Inside a marking head a lead screw moves a small carriage by ±15.5 mm. This part ties the screw's nut to the carriage.

Datum: the screw's axis, on the face where the nut's flange bears; z points forward, toward the plate that carries the motor, y up. The nut has a Ø14 body, 13.5 long, behind the flange, which is 18 × 30 with the long side upright. Its two M3 screws lie at y ±11. The carriage's top face is at y −43, with holes for M3 screws from below at x 3, z −3.5 and −10.5. At the rear end of travel a fixed plate stands at z −14, and this part is to stop against it.

A position sensor looks along x −21, y 0 and needs the flat head of an M4 screw in front of it, bearing in the plane z 0.

A stalled motor pushes with 150 N. The head shakes constantly. 20 a year.

Nut, carriage, sensor target and end stop are all fixed in space. One upright plate joins them: 14 thick, from z 0 to −14, so its rear face is the stop. It is milled from aluminium in two set-ups, since it rides on the moving carriage, and anodised.

The stem is 18 wide, like the nut's flange. The Ø14.5 bore leaves the nut's body free, so the flange face and its two M3 screws locate it. An arm reaches out to x −26 for the M4 thread of the target.

The stall force acts 43 mm above the foot: 150 × 43 = 6.5 N m. In the stem that is 6450 / (18 × 14² / 6) = 11 MPa. The foot screws matter more. Tipping about the foot's edge, they stand 3.5 and 10.5 mm away, and the farther one takes about 550 N, well below an M3's usual preload. Their threads go 8 mm deep.

CAD program (build123d, mm):

```python
"""Nut bracket. The origin is on the Y screw's axis, on the face that the nut's flange lies on."""

import math
from build123d import *

UP = (0, 0, 1)
FRONT = (0, -1, 0)
REAR = (0, 1, 0)
RIGHT = (1, 0, 0)
PITCH = {3: 0.5, 4: 0.7, 5: 0.8, 6: 1.0, 8: 1.25, 10: 1.5, 12: 1.75}  # ISO metric coarse
TAP_DRILL = {3: 2.5, 4: 3.3, 5: 4.2, 6: 5.0, 8: 6.8, 10: 8.5, 12: 10.2}
RAILS = {"Z": dict(w=15, h=15, waist=11, pitch=60, screw=4, hole=4.5, head=7.5, sink=5.3, top=28, gap=4.3, wide=34, long=61.4, steel=39.4, bx=26, by=26, deep=5),
         "X": dict(w=15, h=10, waist=12.6, pitch=40, screw=3, hole=3.5, head=6, sink=4.5, top=16, gap=4, wide=32, long=58.8, steel=43.4, bx=25, by=25, deep=4),
         "Y": dict(w=12, h=8, waist=10, pitch=25, screw=3, hole=3.5, head=6, sink=4.5, top=13, gap=3, wide=27, long=45.4, steel=32.4, bx=20, by=20, deep=3.5),
         "drawer": dict(w=12, h=8, waist=10, pitch=25, screw=3, hole=3.5, head=6, sink=4.5, top=13, gap=3, wide=27, long=34.7, steel=21.7, bx=15, by=20, deep=3.5)}
GROOVE = {"X": 3, "Y": 1, "drawer": 1}
PLATE_T = 10
FLANGE_Z = 175
MOUNT_V = (-22, 71)
SENSOR_U = -21
NUT_D = 14
NUT_L = 14
NUT_FLANGE = (18, 30, 6)
NUT_PITCH = 22
NUT_ALL = NUT_L + NUT_FLANGE[2]
Y_CARRIAGE_Z = FLANGE_Z + 4
Y_SCREW_X = 15
Y_RAIL_Z = Y_CARRIAGE_Z + PLATE_T + RAILS["Y"]["top"]
Y_MOUNT_Z = Y_RAIL_Z - GROOVE["Y"]
Y_MOUNT_T = 9
Y_SCREW_Z = Y_MOUNT_Z + Y_MOUNT_T - MOUNT_V[0]
BRACKET_SCREWS = [(18, -0.5), (18, 6.5)]
LUG_U = (-26, 16)  # x of the arm's tip, past the sensor's axis; y of the plate's top
HANGING = (Align.CENTER, Align.CENTER, Align.MAX)


def pose(point, way=UP, across=None):
    """A place whose z axis points along way."""
    return Plane(origin=point, z_dir=way, x_dir=across or (RIGHT if abs(way[0]) < 0.5 else REAR)).location


def on(way, points):
    """Places on a face that looks along way."""
    return Locations(*[pose(point, way) for point in points])


def drilled(d, depth):
    Cylinder(d / 2, depth, align=HANGING, mode=Mode.SUBTRACT)


def tapped(size, depth):
    """A blind thread; the tap drill goes three pitches deeper."""
    drilled(size, depth)
    drilled(TAP_DRILL[size], depth + 3 * PITCH[size])


def outline(corners):
    """A face through corners (x, y) or (x, y, radius)."""
    turns = []
    for before, here, after in zip(corners[-1:] + corners[:-1], corners, corners[1:] + corners[:1]):
        point, radius = Vector(here[:2]), here[2] if len(here) > 2 else 0
        back, ahead = (Vector(before[:2]) - point).normalized(), (Vector(after[:2]) - point).normalized()
        half = math.radians(back.get_angle(ahead)) / 2
        reach = radius / math.tan(half)
        turns.append((point + back * reach, radius and point + (back + ahead).normalized() * (radius / math.sin(half) - radius), point + ahead * reach))
    edges = []
    for (start, middle, end), following in zip(turns, turns[1:] + turns[:1]):
        if middle:
            edges.append(Edge.make_three_point_arc(start, middle, end))
        if (following[0] - end).length > 1e-6:
            edges.append(Edge.make_line(end, following[0]))
    return Face(Wire(edges))


def prism(plane, corners, amount, mode=Mode.ADD):
    """Sketches the corners on the plane and extrudes them along its normal."""
    extrude(plane * outline(corners), amount, dir=plane.z_dir, mode=mode)


NUT_FACE = NUT_ALL / 2 - NUT_FLANGE[2]  # from the middle of nut and block to the face that the flange lies on


def nut_seat(across):
    """Bore and threads for a lead nut, and the thread of the sensor's target."""
    drilled(NUT_D + 0.5, NUT_L)
    with Locations(*[(way * across[0] * NUT_PITCH / 2, way * across[1] * NUT_PITCH / 2) for way in (-1, 1)]):
        tapped(3, 9)
    with Locations((SENSOR_U, 0)):
        tapped(4, 8)


half, foot, head = NUT_FLANGE[0] / 2, Y_CARRIAGE_Z + PLATE_T - Y_SCREW_Z, LUG_U[1]
with BuildPart() as bracket:
    prism(Plane.XY, [(-half, foot), (half, foot), (half, head, 3), (-half, head, 3), (LUG_U[0], 5, 4), (LUG_U[0], -5, 4), (-half, -head, 6)], -NUT_L)
    nut_seat((0, 1))
    with on(FRONT, [(x - Y_SCREW_X, foot, -NUT_FACE - y) for x, y in BRACKET_SCREWS]):
        tapped(3, 8)

result = bracket.part
```
